When the handle of a cabinet door is turned, this rod slides up out of the door and into the lintel. Heights are from the lock's axis. A 5 mm crank pin on a 14 mm radius drives it, swinging from 45 degrees below horizontal to 45 above, so the pin rises from -9.9 to +9.9 mm and moves 4.1 mm sideways. The rod's centreline is 12 mm beside the axis, and it runs through slots of 13.8 x 4.6 mm in the door. The door ends at 507.6 mm, the 1.5 mm lintel starts at 510, and a panel above it at 529. The lintel's slot is 17 x 6.5 mm; when the door is shut, the slot's outer edge lies 0.2 mm outside the rod's outer face. Withdrawn, the rod must lie inside the door. It has to catch a door standing 3 mm ajar and draw it shut, with a push of 60 N. Locked, it holds 600 N across its flat, between a 4 mm thick door end and the lintel. 4,000 a year.

A flat bar of S235 steel, 13 x 4 mm, runs in the slots with 0.8 and 0.6 mm of play. The 600 N acts about 5.2 mm from the middle of the door's end: 600 x 5.2 / 35 mm3 is about 90 MPa, which mild steel carries.

The pin works in a cross slot 5.4 mm wide and 9.5 long, so its sideways travel doesn't bend the rod. From that slot to the tip is 517.1 mm. Withdrawn, the tip lies 0.4 mm inside the door; thrown, it stands 17 mm into the lintel and 2 short of the panel.

The outer face is bevelled at 18 degrees, 3.2 mm deep, to catch the 3 mm gap. The bevel is under 10 mm long, so the full 4 mm bears on the lintel. The outline is laser cut, the bevel ground, and the rod zinc plated, as paint would rub off in the slots.

The model, in FreeCAD:

```python
"""Upper rod. Y points up, and z = 0 is the outer face.

The origin is the middle of the cross slot, not the lock's axis: it lies 9.9 mm
below that axis when the rod is withdrawn, and 9.9 mm above it when thrown.
"""

from math import cos, radians, tan
import FreeCAD as App
import Part
from FreeCAD import Vector

HEIGHT = 1300
UNDERSIDE = 160
BAND = 20
FLOOR, HEAD = UNDERSIDE + BAND, HEIGHT - BAND
THRUST = 1.6
BUSH_FLANGE = 0.8
GAP = THRUST + BUSH_FLANGE
LOCK_Z = 770
CRANK = 14
CRANK_PIN = 5
THROW = CRANK * cos(radians(45))
ROD_W = 13
ROD_T = 4
ROD_LENGTH = {1: HEAD - GAP - LOCK_Z + 9.5, -1: LOCK_Z - FLOOR - GAP + 9.5}
BEVEL, BEVEL_ANGLE = 3.2, 18  # a rod's tip draws the leaf in by this much
length = ROD_LENGTH[1]

tail = 10
rod = Part.makeBox(ROD_W, length + tail, ROD_T, Vector(-ROD_W / 2, -tail, 0))
rod = rod.makeChamfer(2, [e for e in rod.Edges if e.BoundBox.ZLength > ROD_T / 2])

r = (CRANK_PIN + 0.4) / 2
x = (CRANK - THROW) / 2  # centre of each rounded end
outline = Part.Wire([
    Part.LineSegment(Vector(-x, -r, 0), Vector(x, -r, 0)).toShape(),
    Part.Arc(Vector(x, -r, 0), Vector(x + r, 0, 0), Vector(x, r, 0)).toShape(),
    Part.LineSegment(Vector(x, r, 0), Vector(-x, r, 0)).toShape(),
    Part.Arc(Vector(-x, r, 0), Vector(-x - r, 0, 0), Vector(-x, -r, 0)).toShape(),
])
slot = Part.Face(outline).extrude(Vector(0, 0, ROD_T))

triangle = Part.makePolygon([
    Vector(-ROD_W, length, 0),
    Vector(-ROD_W, length, BEVEL),
    Vector(-ROD_W, length - BEVEL / tan(radians(BEVEL_ANGLE)), 0),
    Vector(-ROD_W, length, 0),
])
bevel = Part.Face(triangle).extrude(Vector(2 * ROD_W, 0, 0))

result = rod.cut(slot).cut(bevel)
Part.show(result)
```
